- Turning part of a stopcock: opens, throttles and shuts the outlet of a glass funnel. 4,000 a year.
- Datum: where the level plug axis crosses the vertical passage; plus is toward the hand.
- Seat: borosilicate glass 3.3, ground 1:10, 17 mm across at 0, from −20 to +20. Ports 5 mm, above and below.
- A spring bears on the seat's end at −20 and reaches −33; its bore narrows to 10.5 mm. A removable clip of 1 mm wire, closing on an 8 mm circle, lies from −34 to −33 and must pull the plug toward minus.
- Pull 6.2 N, up to 17 N; starting torque about 137 N mm by finger and thumb.
- 500 mL of water must pass within 1 minute at about 140 mm head.
- Nothing may reach more than 26 mm below the axis.
- Solvents, dilute acid, grease, 0 to 121 °C.

A plug of the seat's own glass keeps its fit when the temperature changes. It is tooled from solid rod, because a cross hole has to be drilled through it, and the handle is sealed on hot.

- **Hole:** 4 mm passes about 14.5 mL/s, so 500 mL takes about 35 s. Both ends are chamfered to 5 mm.
- **Cone:** it stops 1 mm inside the small end of the seat, so up to 1 mm of wear does not bring it out against the spring.
- **Tail:** 10 mm across, 0.25 mm a side inside the spring. Its groove has an 8 mm root and is 1.5 mm wide for the 1 mm clip; the outer flank at −34 takes the pull. Root and rims are rounded, since sharp notches weaken glass.
- **Handle:** 41 mm span, so starting takes about 3.3 N at each tip, and it stays 20.5 mm below the axis. It is parallel to the hole and shows the setting.

Cone and groove are ground after annealing.

The part in CadQuery (millimetres):

```python
"""Plug."""

import cadquery as cq

TAPER = 1 / 20  # on the radius: every ground cone is 1:10, and sits home in its seat; a hand wedges it by under 0.001
EDGE_R, LEAD_IN = 1, 0.5
EDGE_BREAK = 0.3  # at the rims of the groove
BORE, SEAT_D, BARREL_L = 4, 17, 40
PLUG_PROUD = 0.5
PLUG_SHORT = 1  # the cone ends inside the barrel, clear of the spring when it has worn in
BORE_MOUTH_D = 5  # the cross hole is chamfered at both ends
TAIL_D, TAIL_END = 10, -38
SHANK_D, SHANK_X, SHANK_R = 9, 26, 5
HUB_D, HUB_START, HUB_END = 10, 30.5, 41.5
HANDLE_X, HANDLE_SPAN, HANDLE_ROOT_D, HANDLE_TIP_D = 35.5, 41, 9.5, 6
GROOVE_D, GROOVE_W = 8, 1.5
WIRE = 1
SPRING_L = 13
BARREL_END = BARREL_L / 2
CLIP_X = -BARREL_END - SPRING_L - WIRE / 2
GROOVE_X = CLIP_X - WIRE / 2  # the flank that the clip bears on


def seat_r(x):
    return SEAT_D / 2 + TAPER * x


def groove():
    root, outer, inner = GROOVE_D / 2, GROOVE_X, GROOVE_X + GROOVE_W
    return [(TAIL_D / 2, outer, EDGE_BREAK), (root, outer, WIRE / 2), (root, inner, WIRE / 2), (TAIL_D / 2, inner, EDGE_BREAK)]


def plug_outside():
    tail, hub = TAIL_D / 2, HUB_D / 2
    small, large = PLUG_SHORT - BARREL_END, PLUG_PROUD + BARREL_END
    return [(0, TAIL_END), (tail, TAIL_END, EDGE_R), *groove(),
            (tail, small, LEAD_IN), (seat_r(small), small, LEAD_IN), (seat_r(large), large, EDGE_R),
            (SHANK_D / 2, SHANK_X, SHANK_R), (SHANK_D / 2, HUB_START - EDGE_R, EDGE_R), (hub, HUB_START, EDGE_R),
            (hub, HUB_END, hub - LEAD_IN), (0, HUB_END)]


def handle_outside():
    tip, end = HANDLE_TIP_D / 2, HANDLE_SPAN / 2
    return [(0, -end), (tip, -end, tip), (HANDLE_ROOT_D / 2, 0, HANDLE_SPAN), (tip, end, tip), (0, end)]


def turned(profile, plane, origin=(0, 0, 0)):
    """A profile revolved about the y axis of the plane."""
    section = cq.Sketch().polygon([corner[:2] for corner in profile + profile[:1]])
    for r, z, radius in (corner for corner in profile if len(corner) == 3):
        section = section.reset().vertices(cq.selectors.NearestToPointSelector((r, z, 0))).fillet(radius)
    return cq.Workplane(plane, origin=origin).placeSketch(section.reset()).revolve(360, (0, 0, 0), (0, 1, 0))


def cross_hole():
    """The bore with its chamfered mouths, open outwards."""
    bore, mouth, seat = BORE / 2, BORE_MOUTH_D / 2, SEAT_D / 2
    neck = seat - (mouth - bore)
    return (
        cq.Workplane("XZ")
        .polyline([(0, -SEAT_D), (mouth, -SEAT_D), (mouth, -seat), (bore, -neck),
                   (bore, neck), (mouth, seat), (mouth, SEAT_D), (0, SEAT_D)])
        .close()
        .revolve(360, (0, 0, 0), (0, 1, 0))
    )


plug = (
    turned(plug_outside(), "YX")
    .union(turned(handle_outside(), "XZ", (HANDLE_X, 0, 0)))
    .edges("%BSPLINE").fillet(EDGE_R)  # the seals of the handle
    .cut(cross_hole())  # parallel to the handle, so upright is open
)

result = plug
```
